An exhibition robot the size of a child sits with its feet hanging just above the floor, and needs white shoes that look like a child's, 125 to 160 mm long. The ankle's axis is 66 mm above the sole. A bracket hangs from it with a flat foot, 25 mm along the shoe and 42.5 mm across, whose underside is 34 mm above the sole. Across the shoe it sits 0.25 mm off the centre of its screws, toward the other foot. Four M2.5 screws on an 18 mm circle come straight down through that foot, below the axis, into a threaded plate of 24 by 24 by 4 mm, its corners rounded to 6 mm, that must not stand out of the sole. The shoe carries no body weight, but every gram loads the knee, and it gets knocked by visitors' feet. Ten a year, the same for left and right.

Lightness and a smooth, closed look point to a hollow shell, and ten a year to sintered PA12, sanded and left white. It is 141 mm long with 2 mm walls.

The screws would crush such a shell, so a solid pillar, 21 mm square, stands under the ankle between bracket and plate. It takes the whole clamping force, and the skin round it stays unloaded. The pillar spreads into a pad at each end: at the top under a recess that takes the bracket with at least 0.3 mm a side, at the bottom round a pocket for the plate, 4 mm deep, so that the plate lies flush.

Three 8 mm holes in the sole let the loose powder out, where nobody sees them.

The outline is symmetric, so one piece serves both feet. Two fine grooves, 0.8 mm deep, mark the toe cap and the welt, and the toe is domed so that a knock slides off.

The part in CadQuery (millimetres):

```python
"""Shoe."""

import math
import cadquery as cq

MEDIUM = {"depth": 34, "horn_t": 2}
NYLON_PLAY = 0.5  # between a sintered piece and what goes into it
SHEET = 2
YOKE_WIDTH = 25  # at the web
YOKE_PLAY = 0.5
PLUG_CIRCLE = 18
SHOE_ROWS = [(-39, 27, 36), (0, 29, 37), (28, 31, 36), (55, 33, 31), (66, 34, 33), (102, 33, 33)]
SHOE_HEIGHT, SHOE_WALL, TOE_CAP, TOE_ROUND, HEEL_ROUND = 34, 2, 55, 27, 12
SHOE_LINE, WELT = (1.6, 0.8), 14  # width and depth of the toe cap's line (the welt's is as deep and half as wide); the welt's height
SOLE, POWDER_HOLES = (24, 24, 4), (-24, 35, 75)


def section(z, half, back, front, fullness, widest):
    """A level outline, symmetric in y. Fullness (front, back): 2 is an ellipse, 6 nearly square."""
    edges = []
    for high, power in zip((front - widest, back - widest), fullness):
        turns = [k * math.pi / 400 for k in range(401)]
        rise = [abs(math.sin(t)) ** (2 / power) if 0 < k < 400 else 0 for k, t in enumerate(turns)]
        fine = [cq.Vector(widest + high * r, half * math.copysign(abs(math.cos(t)) ** (2 / power), math.cos(t)), z)
                for t, r in zip(turns, rise)]
        run = [0]
        for a, b in zip(fine, fine[1:]):
            run.append(run[-1] + (b - a).Length)
        points = [fine[0]]
        for k in range(1, 12):
            s = run[-1] * k / 12
            i = sum(r <= s for r in run) - 1
            points.append(fine[i] + (fine[i + 1] - fine[i]) * ((s - run[i]) / (run[i + 1] - run[i])))
        points.append(fine[-1])
        ways = [cq.Vector(way * high, 0, 0).normalized() * (run[-1] / 12) for way in (1, -1)]
        edges.append(cq.Edge.makeSpline(points, tangents=ways, parameters=list(range(13)), scale=False))
    return cq.Wire.assembleEdges(edges)


def rounded(row, depth, dome):
    """Rows that close an end over depth: as a dome, or flat with an edge of that radius."""
    z, half, back, front, fullness, widest = row
    out = []
    for f in (0.08, 0.2, 0.3, 0.4, 0.5, 0.6, 0.7, 0.8, 0.87, 0.93, 0.97, 0.99, 1):
        scale_by, edge = (f, 0) if dome else (1, abs(depth) * (1 - f))
        out.append((z + depth * (1 - math.sqrt(1 - f * f)), half * scale_by - edge,
                    widest + (back - widest) * scale_by + edge * (widest - back) / (front - back),
                    widest + (front - widest) * scale_by - edge, fullness, widest))
    return out


def even(rows, count=26):
    """Rows at even steps, on curves that pass through the given ones and never overshoot them."""
    flat = [(*r[:4], *r[4], r[5]) for r in rows]
    steps = [math.hypot(b[0] - a[0], max(abs(v - u) for u, v in zip(a[1:4], b[1:4]))) for a, b in zip(flat, flat[1:])]
    rates = [[(v - u) / h for u, v in zip(a, b)] for a, b, h in zip(flat, flat[1:], steps)]
    slopes = [rates[0], *([2 * p * q / (p + q) if p * q > 0 else 0 for p, q in zip(a, b)] for a, b in zip(rates, rates[1:])), rates[-1]]
    out = []
    for i in range(count):
        s, k = i * sum(steps) / (count - 1), 0
        while k < len(steps) - 1 and s > steps[k]:
            s, k = s - steps[k], k + 1
        t, h = s / steps[k], steps[k]
        r = [(1 + 2 * t) * (1 - t) ** 2 * a + t * (1 - t) ** 2 * h * p + t * t * (3 - 2 * t) * b + t * t * (t - 1) * h * q
             for a, b, p, q in zip(flat[k], flat[k + 1], slopes[k], slopes[k + 1])]
        out.append((*r[:4], (r[4], r[5]), r[6]))
    return out


def smooth(rows, wall, dome, foot, at):
    """A loft along z with a domed top and a flat foot. With a wall: the room inside it."""
    def slope(k, i):
        a, b = rows[max(k - 1, 0)], rows[min(k + 1, len(rows) - 1)]
        return (b[i] - a[i]) / (b[0] - a[0])

    rows = [(r[0], *(r[i] + way * wall * math.hypot(1, slope(k, i)) for i, way in ((1, -1), (2, 1), (3, -1))), *r[4:]) for k, r in enumerate(rows)]
    top = rounded((rows[-1][0] - wall, *rows[-1][1:]), wall - dome, True)[::-1]
    first = rounded((rows[0][0] + wall, *rows[0][1:]), foot - wall, False)
    place = cq.Location(at)
    return cq.Solid.makeLoft([section(*r).moved(place) for r in even(first + rows[1:-1] + top)])


def across(servo):
    """Over horn and idler."""
    return servo["depth"] + 2 * servo["horn_t"]


def shoe_body(wall):
    rows = [(x, half, 0, top, (4.5 if x < TOE_CAP else 3.2, 6), 11) for x, half, top in SHOE_ROWS]
    body = smooth(rows, wall, TOE_ROUND, HEEL_ROUND, cq.Plane(origin=(0, 0, 0), xDir=(0, 0, 1), normal=(1, 0, 0)))
    return cq.Workplane(obj=body)


def rounded_block(length, width, height, radius):
    """A block with round corners that starts just under the sole."""
    return cq.Workplane("XY", origin=(0, 0, -1)).rect(length, width).extrude(height).edges("|Z").fillet(radius)


width, depth = SHOE_LINE
lines = (
    cq.Workplane("XY", origin=(TOE_CAP, 0, 6))
    .box(width, 80, 40, centered=(True, True, False))
    .union(cq.Workplane("XY", origin=(TOE_CAP - 110, 0, WELT)).box(110, 80, width / 2, centered=(False, True, True)))
)

# a pillar under the ankle, with a pad at each end
inside = (
    rounded_block(21, 21, 40, 4)
    .union(cq.Workplane("XY", origin=(0, 0, SHOE_HEIGHT - 3)).rect(30, 70).extrude(10))
    .union(rounded_block(SOLE[0] + 5, SOLE[1] + 5, SOLE[2] + 3, 8))
)

powder_holes = (
    cq.Workplane("XY", origin=(0, 0, -1))
    .pushPoints([(x, 0) for x in POWDER_HOLES])
    .circle(8 / 2)
    .extrude(SOLE[2] + 4)
)
yoke_seat = cq.Workplane("XY", origin=(0, 0, SHOE_HEIGHT)).box(
    YOKE_WIDTH + 0.6,
    across(MEDIUM) + 2 * (SHEET + YOKE_PLAY) + 0.6,
    6,
    centered=(True, True, False),
)
plug_holes = cq.Workplane("XY").polarArray(PLUG_CIRCLE / 2, 45, 360, 4).circle(2.9 / 2).extrude(SHOE_HEIGHT)

shoe = (
    shoe_body(0)
    .cut(lines.cut(shoe_body(depth)))
    .cut(shoe_body(SHOE_WALL).cut(inside))
    .cut(rounded_block(SOLE[0] + NYLON_PLAY, SOLE[1] + NYLON_PLAY, SOLE[2] + 1, 6))
    .cut(powder_holes)
    .cut(yoke_seat)
    .cut(plug_holes)
)

result = shoe
```
